Each cell of a switchgear stack can hold a drawout breaker on two rail brackets. This part is the cell's floor. Datum: cell's middle (x), door faces (y), the part's upper face (z); mm.

- Side frames: inner faces at x ±276.4. Front posts end at y 34; the rear wall's face is at y 640.
- Brackets on top: M8 bolts from below at x ±220, y 76 and 470. They carry the breaker, also drawn out 550, and an estimated forward thrust of 1.8 kN in a fault.
- Earth shoe on top: 40 wide, from y 320 back through the rear wall; M6 from below at x -170, y 345.
- Plug block: body 69.7 x 19.7 at x 120, y 400; its catches grip 3 mm sheet.
- Gas shield underneath: M6 screws at x 175, y 365 and 435.
- Ramp on top: x -25, y 45 to 134.
- An upright wire duct fills x 234 to 274, y 560 to 640.
- Warm air must rise through, near the rear wall.
- 1600 a year.

The plug block's catches settle the thickness: 3 mm sheet. S235 is laser cut, folded and welded to the side frames.

- **Pan shape:** four flanges, 20 mm deep, turn down. They stiffen the sheet under the breaker and give upright faces to weld. The top stays flat for brackets, shoe and ramp.
- **Bracket bolts:** four 9 mm holes for M8. If the bolts shared the thrust evenly, each would press on its hole with 1800/4 = 450 N, or 450/(8 × 3) = 19 MPa. Strength under a drawn-out breaker is still to be tested.
- **Gas shield:** its two M6 threads are cut in the sheet, so no nuts are needed on top, under the breaker.
- **Air:** thirteen slots of 80 x 10 mm lie between y 520 and 600, behind the bracket bolts and the plug block. The earth shoe covers one of them and half of the next, so about 8,950 mm² stays open.
- **Duct:** the right rear corner is cut away, flanges included, with 2 mm of room round the duct.

CAD program (FreeCAD, mm):

```python
"""Cell shelf."""

import math
import FreeCAD as App
import Part
from FreeCAD import Vector

SECTION_W = 558.8
HALF_W = SECTION_W / 2
FRAME_T = 3
INNER_W = SECTION_W - 2 * FRAME_T
TAP_6 = 6
CLEAR_6 = 7
CLEAR_8 = 9
SHELF_Y = 38
WALL_Y = 640
BRACKET_BOLT_X, BRACKET_BOLT_Y = 220, (76, 470)
SHOE_X = -170
SECONDARY_X = 120
SHOE_SCREW_Y = 345
SECONDARY_Y, SECONDARY_CUT = 400, (70, 20)
SHIELD_W = 50
SHIELD_SCREWS = [(175, SECONDARY_Y + s * (SHIELD_W / 2 + 10)) for s in (-1, 1)]
DUCT = 40
DUCT_D = 80
DUCT_X = 254


def channel(width, depth, t, run):
    """A U section, its back on top and open downwards, running along Y; the inside bend radius is t."""
    h, y = width / 2, -run / 2
    c = h - 2 * t  # bend centres
    k = math.sqrt(0.5)

    def p(x, z):
        return Vector(x, y, z)

    def bend(side, radius):
        return p(side * (c + radius * k), -2 * t + radius * k)

    edges = [
        Part.LineSegment(p(-h, -depth), p(-h, -2 * t)),
        Part.Arc(p(-h, -2 * t), bend(-1, 2 * t), p(-c, 0)),
        Part.LineSegment(p(-c, 0), p(c, 0)),
        Part.Arc(p(c, 0), bend(1, 2 * t), p(h, -2 * t)),
        Part.LineSegment(p(h, -2 * t), p(h, -depth)),
        Part.LineSegment(p(h, -depth), p(h - t, -depth)),
        Part.LineSegment(p(h - t, -depth), p(h - t, -2 * t)),
        Part.Arc(p(h - t, -2 * t), bend(1, t), p(c, -t)),
        Part.LineSegment(p(c, -t), p(-c, -t)),
        Part.Arc(p(-c, -t), bend(-1, t), p(-h + t, -2 * t)),
        Part.LineSegment(p(-h + t, -2 * t), p(-h + t, -depth)),
        Part.LineSegment(p(-h + t, -depth), p(-h, -depth)),
    ]
    face = Part.Face(Part.Wire([e.toShape() for e in edges]))
    return face.extrude(Vector(0, run, 0))


def tray(centre, width, length, depth, t):
    """A sheet with four flanges pointing down, the corners relieved."""
    sides = channel(width, depth, t, length - 4 * t - 1)
    ends = channel(length, depth, t, width - 4 * t - 1).rotated(Vector(0, 0, 0), Vector(0, 0, 1), 90)
    return sides.fuse(ends).removeSplitter().translated(centre)


def discs(d, points):
    return [Part.makeCylinder(d / 2, FRAME_T, Vector(x, y, -FRAME_T)) for x, y in points]


def panes(w, h, points):
    return [Part.makeBox(w, h, FRAME_T, Vector(x - w / 2, y - h / 2, -FRAME_T)) for x, y in points]


def slot(length, width, x, y):
    """A slot along Y, by its overall length."""
    r, c, z = width / 2, (length - width) / 2, -FRAME_T
    edges = [
        Part.LineSegment(Vector(x + r, y - c, z), Vector(x + r, y + c, z)),
        Part.Arc(Vector(x + r, y + c, z), Vector(x, y + c + r, z), Vector(x - r, y + c, z)),
        Part.LineSegment(Vector(x - r, y + c, z), Vector(x - r, y - c, z)),
        Part.Arc(Vector(x - r, y - c, z), Vector(x, y - c - r, z), Vector(x + r, y - c, z)),
    ]
    return Part.Face(Part.Wire([e.toShape() for e in edges])).extrude(Vector(0, 0, FRAME_T))


def shelf_pan():
    pan = tray(Vector(0, (SHELF_Y + WALL_Y) / 2, 0), INNER_W, WALL_Y - SHELF_Y, 20, FRAME_T)
    # for the wire duct
    x, y = DUCT_X - DUCT / 2 - 2, WALL_Y - DUCT_D - 2
    corner = Part.makeBox(HALF_W - x, WALL_Y - y, 20, Vector(x, y, -20))
    inner = [e for e in corner.Edges if e.CenterOfMass.distanceToPoint(Vector(x, y, -10)) < 0.01]
    return pan.cut(corner.makeFillet(3, inner))


cuts = [slot(80, 10, 30 * i, 560) for i in range(-6, 7)]
cuts += discs(CLEAR_6, [(SHOE_X, SHOE_SCREW_Y)])
cuts += discs(CLEAR_8, [(s * BRACKET_BOLT_X, y) for s in (-1, 1) for y in BRACKET_BOLT_Y])
cuts += panes(*SECONDARY_CUT, [(SECONDARY_X, SECONDARY_Y)])
cuts += discs(TAP_6, SHIELD_SCREWS)

result = shelf_pan().cut(cuts).removeSplitter()
Part.show(result)
```
